A fingertip under the belly of a toy drone has to work a tiny slide switch on the circuit board inside. Taking the belly floor's inner face as zero, the switch body begins 2.5 mm above it, and its 1.5 x 1.5 mm slider hangs down to 0.5 mm and travels 2 mm; the floor is 0.9 mm thick, with a slot 5.8 mm long and 3.2 mm wide centred on that travel. The piece lies loose in the floor when the board is lowered over it, must find the slider by itself, and may never fall out. 100,000 a year.

The gap between floor and switch can hold the part, so it needs no fastening. A flange 8.8 x 4.6 x 1 mm lies on the floor. At either end of the travel it still covers the slot by 0.5 mm, and a fork on top ends 0.3 mm below the switch, so the cap can't lift out or drop through.

The fork's gap is 1.7 mm for the 1.5 mm slider. It flares by 0.7 mm on each side at the top, so it catches a slider that is up to 0.8 mm off centre as the board comes down. Loose in its slot, the cap can lie as much as 2.4 mm off, and the slider would then land on a prong. So cap and slider are both pushed to the same end before the board is lowered, which leaves them only 0.4 mm apart. A pocket in the flange leaves 0.3 mm under the slider's tip.

The knob is 3 x 2.6 mm and stands 1.1 mm out below the floor, with 0.4 mm to spare at the slot's ends, so the switch's own stops limit the travel. It is moulded in ABS and parted in the flange, with the fork drawn one way and the knob the other.

The part in CadQuery (millimetres):

```python
"""Switch cap. Shut in between the switch and the floor, with its knob through the slot. Its fork is open across, and flares to find the slider.."""

import cadquery as cq

PEG_PLAY = 0.2
END_PLAY = 0.2
SLIDER = (1.5, 1.5, 2)
KNOB = (3, 2.6, 2)
KNOB_FLANGE = (8.8, 4.6, 1)
FORK = (4.6, 3.6, 2.2)
FORK_LEAD_IN = 0.7
ON_FLOOR = (True, True, False)


half, top = (SLIDER[0] + PEG_PLAY) / 2, FORK[2]
side = [(half, KNOB_FLANGE[2]), (half, top - FORK_LEAD_IN), (half + FORK_LEAD_IN, top)]
opening = (
    cq.Workplane("XZ")
    .polyline([*side, *[(-x, z) for x, z in side[::-1]]])
    .close()
    .extrude(FORK[1], both=True)
)
pocket = cq.Workplane("XY", origin=(0, 0, END_PLAY)).box(2 * half, KNOB[1], top, centered=ON_FLOOR)

cap = (
    cq.Workplane("XY")
    .box(*KNOB_FLANGE, centered=ON_FLOOR)
    .union(cq.Workplane("XY", origin=(0, 0, -KNOB[2])).box(*KNOB, centered=ON_FLOOR))
    .union(cq.Workplane("XY").box(*FORK, centered=ON_FLOOR))
    .cut(opening)
    .cut(pocket)
)

result = cap
```
